Under a hexacopter, a platform carries the battery on top and a 3 kg payload below. From its centre, two moulded rails support it between 76.5 and 89 mm to each side, with holes for 2.9 mm tapping screws at 82 mm, 56.5 and 104 mm fore and aft. The battery is 94 × 160 × 62 mm, weighs 2 kg and is held by 20 mm straps. The payload uses four M3 screws at (±62, ±20) mm. When folded, the arms hang round the platform at 60° steps, starting from the sideways direction, no nearer than 165 mm from the centre. Landings triple the weight. The yearly need is 2,000.

Everything this part does can be done by a flat plate with holes, so I cut it by laser from 6061-T6 sheet. There is no tool to pay for, and a new payload pattern costs nothing.

At three times their weight, battery and payload press with about 150 N between screw lines 164 mm apart. That bends the middle with some 2.7 N m. With 2 mm sheet, and 140 mm of width left where windows and end slots overlap, the stress is about 29 MPa, a tenth of yield.

The plate is 178 × 216 mm: flush with the rails' outer sides, and long enough for the end screws. Its corners reach 137 mm in the direction of the nearest folded arm, which leaves at least 28 mm.

Slots 25 mm long, close beside the battery, take the two straps, and end slots allow a strap lengthwise. Small slots take cable ties. Six windows save mass under the battery.

The part in CadQuery (millimetres):

```python
"""Tray."""

import cadquery as cq

TRAY_W = 178
TRAY_L = 216
TRAY_T = 2
HANGER_X = 76.5
TRAY_SCREW_X, TRAY_SCREW_Y = 5.5, (-104, -56.5, 56.5, 104)
BATTERY_SIZE = (94, 160, 62)
STRAP_Y, STRAP_W, STRAP_T = 42, 20, 1.5
TRAY_END_SLOTS, TRAY_TIE_SLOTS = (87, 97), [(60, 97), (43, 88)]
PAYLOAD_HOLES = [(x, y) for x in (-62, 62) for y in (-20, 20)]
TRAY_WINDOWS, TRAY_WINDOW = [(x, y) for x in (-19, 19) for y in (-63, 0, 63)], (26, 20)
SIDES = (1, -1)

windows = (
    cq.Workplane("XY")
    .pushPoints(TRAY_WINDOWS)
    .rect(*TRAY_WINDOW)
    .extrude(TRAY_T)
    .edges("|Z")
    .fillet(4)
)

tray = (
    cq.Workplane("XY")
    .box(TRAY_W, TRAY_L, TRAY_T, centered=(True, True, False))
    .edges("|Z")
    .fillet(3)
    .faces(">Z")
    .workplane(origin=(0, 0, 0))
    .pushPoints([(side * (HANGER_X + TRAY_SCREW_X), y) for side in SIDES for y in TRAY_SCREW_Y] + PAYLOAD_HOLES)
    .hole(2 * 1.7)
    .pushPoints([(side * (BATTERY_SIZE[0] + STRAP_T) / 2, end * STRAP_Y) for side in SIDES for end in SIDES])
    .slot2D(STRAP_W + 5, 4, 90)
    .cutThruAll()
    .pushPoints([(0, end * y) for end in SIDES for y in TRAY_END_SLOTS])
    .slot2D(STRAP_W + 5, 4)
    .cutThruAll()
    .pushPoints([(side * x, end * y) for side in SIDES for end in SIDES for x, y in TRAY_TIE_SLOTS])
    .slot2D(8, 4)
    .cutThruAll()
    .cut(windows)
)

result = tray
```
